- Job: carry the rocking cylinder of a hand-guided bone cutter and hold its fixed hook. 150 a year.
- Datum: the rocking axis; x back, y up, z sideways from the blade's mid-plane.
- Cylinder head: bush faces at z ±38.3; top corners at z ±31 swing up to y 37.7.
- Two pins, 29.96 mm; flanges seat at z ±52.5, each with three M6 screws at 21 mm radius, at 45°, −45° and −135° from x.
- Hook: seat at z −7.25, from y 67.7 up, back to x 31.2. M14 fit bolts (15 mm shank) at (−35.8, 153.7) and (14.2, 81.7); 12 mm dowels at (14.2, 129.7) and (−35.8, 81.7).
- Blade: z ±7.25, its back at x −54.8.
- Handle bar, 304, 30 × 11.5 mm: lands on the +z side at (−19.8, 17.7).
- Load: 34 kN along x at the axis, a million cuts.
- Dipped in 82 °C water.

The 34 kN enters at the pins and leaves through the hook, so the root between them bends on every cut. I make the piece as one 304 investment casting: a weld at that root would crack first, and a solid block would weigh 18 kg before milling.

The bracket is 20 mm thick and 84 mm wide, which gives a nominal 34,000 × 61 / (20 × 84² / 6) = 88 MPa at the root; its life is to be tested. Blends of 6 mm run along it, and the roof reaches the bracket's front edge so that no step starts a crack there. The front edge clears the blade by 2 mm.

The cheeks are 14 mm thick and 77 mm apart. The roof's underside is 40 mm above the axis, with 14 mm inside corners that the head still clears. The hook's seat, its four holes and the pin bores are machined in one set-up, after the handle bar is welded on. 304 suits that weld and the hot water.

CAD program (OpenSCAD, mm):

```openscad
// Fork.

$fn = 96;

BLADE_T = 14.5;
BLADE_R = 43;
CREST = [54, 33];
TAIL_X = 129;
TAIL_TOP = -6;
DRIVE = [16, -150];
BOLTS = [[62, -2], [112, -74]];
BOLT_SHANK = 15;  // DIN 609 fit bolts, which share the 3.8 kN m of a stalled cut with the dowels
DOWELS = [[112, -26], [62, -74]];
DOWEL_D = 12;
PITCH_PLAY = 0.06;  // lets any hook on any fork, and is less than the 0.1 that each bolt and dowel gives under load
TRUNNION_D = 30;
DROOP = 4;
TRUNNION_Z = 82;
TRUNNION = [DRIVE.x + TRUNNION_Z * cos(DROOP), DRIVE.y - TRUNNION_Z * sin(DROOP)];
FORK_R = 42;
FORK_TOP = 61;
FORK_W = 105;
FORK_GAP = 77;
FORK_ROOF = 40;
FORK_FILLET = 14;
FORK_RIDGE = 33;
FORK_EAVE = 39;
FORK_EDGE = 8;
BLEND = 6;
BRACKET_X = BLADE_R + 2;
BRACKET_T = 20;
HOOK_SEAT = -BLADE_T / 2;
BRACKET_FACE = HOOK_SEAT + BRACKET_T;
FORK_FRONT = BRACKET_X - TRUNNION.x;  // the roof and its blends run out to the bracket's front edge, which each cut pulls on

function on_fork(x, y, radius = 0) = [x - TRUNNION.x, y - TRUNNION.y, radius];

BRACKET = [
    [FORK_FRONT, FORK_TOP],
    [-FORK_R, FORK_ROOF],
    [FORK_R, FORK_ROOF],
    [FORK_R, FORK_TOP],
    [TAIL_X - TRUNNION.x, FORK_TOP, FORK_EDGE],
    on_fork(TAIL_X, TAIL_TOP, 8),
    on_fork(CREST.x, CREST.y, 15),
    on_fork(BRACKET_X, CREST.y, 4)
];
FLANGE_SCREW = 6;
FLANGE_SCREWS = [[0, 21], [21, 0], [0, -21]];
SIDE_ROLL = 45;

function xy(p) = [p.x, p.y];
function unit(v) = v / norm(v);

// The arc of radius r that rounds corner b between its neighbours a and c.
function corner_arc(a, b, c, r) =
    let (
        u = unit(a - b),
        v = unit(c - b),
        half = acos(u * v) / 2,
        centre = b + unit(u + v) * r / sin(half),
        start = b + u * r / tan(half) - centre,
        from = atan2(start.y, start.x),
        sweep = -sign(cross(u, v)) * (180 - 2 * half),
        steps = max(2, ceil($fn * abs(sweep) / 360))
    )
    [for (i = [0:steps]) centre + r * [cos(from + sweep * i / steps), sin(from + sweep * i / steps)]];

// A flat face through corners, rounded where they give a radius.
module outline(corners) {
    n = len(corners);
    polygon([
        for (i = [0:n - 1])
            let (c = corners[i], r = len(c) == 3 ? c[2] : 0)
            each r > 0
                ? corner_arc(xy(corners[(i + n - 1) % n]), xy(c), xy(corners[(i + 1) % n]), r)
                : [xy(c)]
    ]);
}

// Extrudes a face drawn in z and y along x, to both sides.
module along_x(length) {
    rotate([0, -90, 0])
        linear_extrude(length, center = true)
            children();
}

module side() {
    linear_extrude(2 * FORK_W, center = true) {
        // the leaning front meets the cheeks' round at a tangent
        hull() {
            circle(FORK_R, $fn = 192);
            polygon([[0, 0], [FORK_R, FORK_TOP], [FORK_FRONT, FORK_TOP]]);
        }
        outline(BRACKET);
    }
}

module gap() {
    translate([0, FORK_ROOF - 1.5 * FORK_R, 0])
        along_x(2 * FORK_W)
            offset(r = FORK_FILLET)
                offset(delta = -FORK_FILLET)
                    square([FORK_GAP, 3 * FORK_R], center = true);
}

module bracket() {
    translate([0, 0, HOOK_SEAT])
        linear_extrude(BRACKET_T)
            outline(BRACKET);
}

module fork_body() {
    difference() {
        union() {
            intersection() {
                along_x(2 * FORK_W)
                    outline([
                        [FORK_W / 2, -FORK_R],
                        [FORK_W / 2, FORK_EAVE, FORK_EDGE],
                        [FORK_RIDGE, FORK_TOP, FORK_EDGE],
                        [BRACKET_FACE, FORK_TOP, BLEND],
                        [BRACKET_FACE, FORK_TOP + FORK_EDGE],
                        [HOOK_SEAT, FORK_TOP + FORK_EDGE],
                        [HOOK_SEAT, FORK_TOP, BLEND],
                        [-FORK_RIDGE, FORK_TOP, FORK_EDGE],
                        [-FORK_W / 2, FORK_EAVE, FORK_EDGE],
                        [-FORK_W / 2, -FORK_R]
                    ]);
                side();
            }
            bracket();
        }
        gap();
    }
}

module holes(places, d) {
    for (p = places)
        translate([p.x, p.y, 0])
            cylinder(h = 2 * FORK_W, d = d, center = true);
}

FORK_BOLTS = [for (p = BOLTS) on_fork(p.x, p.y)];
FORK_DOWELS = [for (p = DOWELS) on_fork(p.x, p.y)];

module fork() {
    difference() {
        fork_body();
        cylinder(h = 2 * FORK_W, d = TRUNNION_D, center = true);
        rotate([0, 0, -SIDE_ROLL])
            holes(FLANGE_SCREWS, FLANGE_SCREW);
        holes(FORK_BOLTS, BOLT_SHANK + PITCH_PLAY);
        holes(FORK_DOWELS, DOWEL_D - 0.02);
    }
}

fork();
```
